Needed: the core of a drone's elevator, 50 a year. Glass cloth is wrapped round it afterwards and makes it a stiff closed tube.
- Datum: hinge line, from its middle; y is measured aft.
- Opening in the fixed tail: 544 mm wide; its front edge is 0.6 mm ahead of the hinge line.
- The fixed tail beside it is 16 mm thick at the hinge line and thins evenly to 2 mm at y 76.
- Travel: 20° up and down.
- Hinges: shanks 3 × 20 mm at x ±100 and ±230, with knuckles that need 7 mm of room. Their nylon blocks have plates 30 × 16.5 × 1 mm and ribs 7 × 12 mm, from y 6.5, and must touch both skins.
- Control horn: a 2 mm sheet at x 78, y 8 to 34, entering from below; 45 N on its eye 22 mm below the hinge line. A plate of 43.5 × 40 × 2 mm, glued to the horn and to the glass, hands this load to the skin.
- Mass hurts: the part is 1.4 m behind the balance point.

As the glass takes the loads, the core only has to give shape. Foam of 35 kg/m³ makes it about 13 g: 54 × 7.5 × 0.9 cm on average. Routing suits the long wedge and needs no mould.

The core is 540 mm wide, which leaves 2 mm at each end, and its faces carry on the fixed tail's taper to a 2 mm trailing edge.

Its front edge starts 0.6 mm behind the hinge line with a 1 mm land. From there both faces open with a 28° bevel, so 20° of travel leaves 8° in hand.

The hinge plates lie in 1 mm recesses in the lower face, and the rib pockets go right through. Each shank's seat is drilled 3.1 mm, with a 7 mm mouth for the knuckle.

A slot for the horn, 30 × 2.2 mm, goes 6 mm deep from below. At its rear end the core is still about 9 mm thick, so the upper face stays closed.

CAD program (CadQuery, mm):

```python
"""Elevator core, drawn in its place on the drone: the middle of the hinge line is at (0, -1472, 208), y points ahead and z up."""

import math
import cadquery as cq

BOND = 0.1  # play of a bonded seat, on the diameter
PRINT_PLAY = 0.4  # play of a printed seat, on the diameter
HINGE_GAP = 0.6
NOTCH_R = 2.5
BEVEL = 28
BEVEL_LAND = 1
HINGE_SHANK = 3
HINGE_MOVING = 20
HINGE_ROOM = 7
HINGE_ROOM_DEPTH = 4
ELEVATOR_HINGES = (-230, -100, 100, 230)
BLOCK_W = 30
BLOCK_Y = (6.5, 23)
BLOCK_T = 1
BLOCK_RIB_W = 7
BLOCK_RIB_Y = (6.5, 18.5)
HORN_TAB = (-34, -8)
HORN_SLOT = 2.2
HORN_SLOT_DEPTH = 6
ELEVATOR_HORN = 78
TAIL_Z = 208
TAIL_T, TAIL_EDGE, TAIL_WEDGE = 16, 2, 76  # thickness, trailing edge, length of the rear wedge
STAB_TRAIL = -1548
ELEVATOR_Y, ELEVATOR_HALF = -1472, 270
DRILL_POINT = math.tan(math.radians(90 - 118 / 2))

ELEVATOR = (0, ELEVATOR_Y, TAIL_Z)
SLOPE = (TAIL_T - TAIL_EDGE) / 2 / TAIL_WEDGE
TRAIL = STAB_TRAIL - ELEVATOR_Y
HALF_T = TAIL_EDGE / 2 - TRAIL * SLOPE  # half the wedge's thickness, at the hinge line


def elevator_skin():
    """The rear wedge of the tail, bevelled toward its hinge, so that it can swing."""
    front, land = -HINGE_GAP, BEVEL_LAND / 2
    steep = 1 / math.tan(math.radians(BEVEL))
    shoulder = (land + front * steep - HALF_T) / (SLOPE + steep)
    top = [(front, land), (shoulder, HALF_T + shoulder * SLOPE), (TRAIL, TAIL_EDGE / 2)]
    return (
        cq.Workplane("YZ", origin=ELEVATOR)
        .polyline(top + [(y, -z) for y, z in top[::-1]])
        .close()
        .extrude(ELEVATOR_HALF, both=True)
    )


def lower_face(origin):
    """The face that carries the horn; x runs along the hinge, z points into the core."""
    return cq.Workplane(cq.Plane(origin=origin, xDir=(1, 0, 0), normal=(0, SLOPE, 1)))


def block_pockets(width, y, depth):
    """Pockets for the hinge blocks behind the hinge."""
    # the face's point nearest the middle of the hinge line
    drop = HALF_T / (1 + SLOPE**2)
    face = lower_face((0, ELEVATOR_Y - drop * SLOPE, TAIL_Z - drop))
    outlines = (
        cq.Sketch()
        .push([(x, -sum(y) / 2) for x in ELEVATOR_HINGES])
        .rect(width + PRINT_PLAY, y[1] - y[0] + PRINT_PLAY)
        .reset()
        .vertices()
        .fillet(NOTCH_R)
    )
    return face.placeSketch(outlines).extrude(depth)


def hinge_seat(x):
    """Drilled seat of a hinge point, behind the hinge."""
    r, room, deep = (HINGE_SHANK + BOND) / 2, HINGE_ROOM / 2, HINGE_MOVING + 1
    half = [
        (0, 0),
        (room, 0),
        (room, -HINGE_ROOM_DEPTH),
        (r, -HINGE_ROOM_DEPTH - (room - r) * DRILL_POINT),
        (r, -deep),
        (0, -deep - r * DRILL_POINT),
    ]
    return (
        cq.Workplane("XY", origin=(x, ELEVATOR_Y, TAIL_Z))
        .polyline(half)
        .close()
        .revolve(360, (0, 0), (0, 1))
    )


def horn_slot():
    y = sum(HORN_TAB) / 2
    return (
        lower_face((ELEVATOR_HORN, ELEVATOR_Y + y, TAIL_Z - HALF_T - y * SLOPE))
        .slot2D(HORN_TAB[1] - HORN_TAB[0] + 4, HORN_SLOT, 90)
        .extrude(HORN_SLOT_DEPTH)
    )


elevator = (
    elevator_skin()
    .cut(block_pockets(BLOCK_W, BLOCK_Y, BLOCK_T))  # recesses for the hinge plates
    .cut(block_pockets(BLOCK_RIB_W, BLOCK_RIB_Y, TAIL_T - 0.5))  # seats of the hinge ribs
)
for x in ELEVATOR_HINGES:
    elevator = elevator.cut(hinge_seat(x))
elevator = elevator.cut(horn_slot())

result = elevator
```
